The far end of a suction duct ends in an aluminium block that must be tied to a post on the machine. You design the tie.

Datum: the block's top face, at its centreline, 85 mm in front of the duct's axis. Behind this point the top face is free and 50 mm wide. It has M4 threads 20 mm left and right, at 17 and 42 mm behind the datum. The post's vertical face stands at the datum, looking back at the duct, with two M4 threads one above the other, 18 and 43 mm up.

The post may be up to 15 mm off to the left or right, and the duct must not be forced to meet it. The worst load is a hand pushing the block front to back with 100 N, 25 mm below its top face. It lives in a clean room. Forty a year.

Two faces at a right angle call for a bent angle, and sideways error calls for slots. Both legs are 51 mm long and 50 mm wide, in 3.42 mm 304, laser cut, bent once and passivated.

The upright leg has two crosswise slots, 42 × 4.5 mm. An M4 screw can move almost 19 mm to either side in them, so the duct is set first and clamped where it stands. The flat leg has four plain 4.5 mm holes.

The slots leave only 4 mm of metal at each end, so the leg relies on being clamped flat to the post there. Just below the lower slot it is still full width, and 100 N at 41 mm gives 4,100 / (50 × 3.42² / 6) = 42 MPa, well under yield. The slot edges under the washers are to be checked on the first part. The inside bend radius is 4.5 mm, and the free corners are rounded to 3 mm.

The model, in OpenSCAD:

```openscad
// Manifold foot.

$fn = 96;

CLEAR = 4.5; // M4
BLOCK = 50;
THICK = 3.42;
BEND_R = 4.5;
FOOT_LEG = 51;
FOOT_CORNER = 3;
FOOT_SLOTS = [[0, 18], [0, 43]];
FOOT_SLOT_L = 42;
FOOT_HOLES = [for (x = [-20, 20], y = [17, 42]) [x, y]];

eps = 0.01;

function arc(c, r, from, to, steps = 24) =
    [for (i = [0:steps])
        let (a = from + (to - from) * i / steps)
        c + r * [cos(a), sin(a)]];

// What a fillet takes off a square corner, drawn from the centre of its arc.
module corner_waste(r) {
    difference() {
        square(r + eps);
        circle(r);
    }
}

// A bent angle with its heel on the x axis: the fixed leg along y, the other along z.
module angle(width, fixed, standing, t, r, corner) {
    bend = [t + r, t + r];
    difference() {
        rotate([90, 0, 90])
            linear_extrude(width, center = true)
                polygon(concat(
                    [[fixed, 0], [fixed, t]],
                    arc(bend, r, 270, 180),
                    [[t, standing], [0, standing]],
                    arc(bend, r + t, 180, 270)
                ));
        for (side = [0, 1])
            mirror([side, 0, 0]) {
                translate([width / 2 - corner, fixed - corner, -eps])
                    linear_extrude(t + 2 * eps)
                        corner_waste(corner);
                translate([width / 2 - corner, t + eps, standing - corner])
                    rotate([90, 0, 0])
                        linear_extrude(t + 2 * eps)
                            corner_waste(corner);
            }
    }
}

module slot(length, width) {
    hull()
        for (x = [-1, 1])
            translate([x * (length - width) / 2, 0])
                circle(d = width);
}

difference() {
    angle(BLOCK, FOOT_LEG, FOOT_LEG, THICK, BEND_R, FOOT_CORNER);
    for (p = FOOT_HOLES)
        translate([p[0], p[1], -eps])
            cylinder(h = THICK + 2 * eps, d = CLEAR);
    translate([0, THICK + eps, 0])
        rotate([90, 0, 0])
            linear_extrude(THICK + 2 * eps)
                for (p = FOOT_SLOTS)
                    translate(p)
                        slot(FOOT_SLOT_L, CLEAR);
}
```
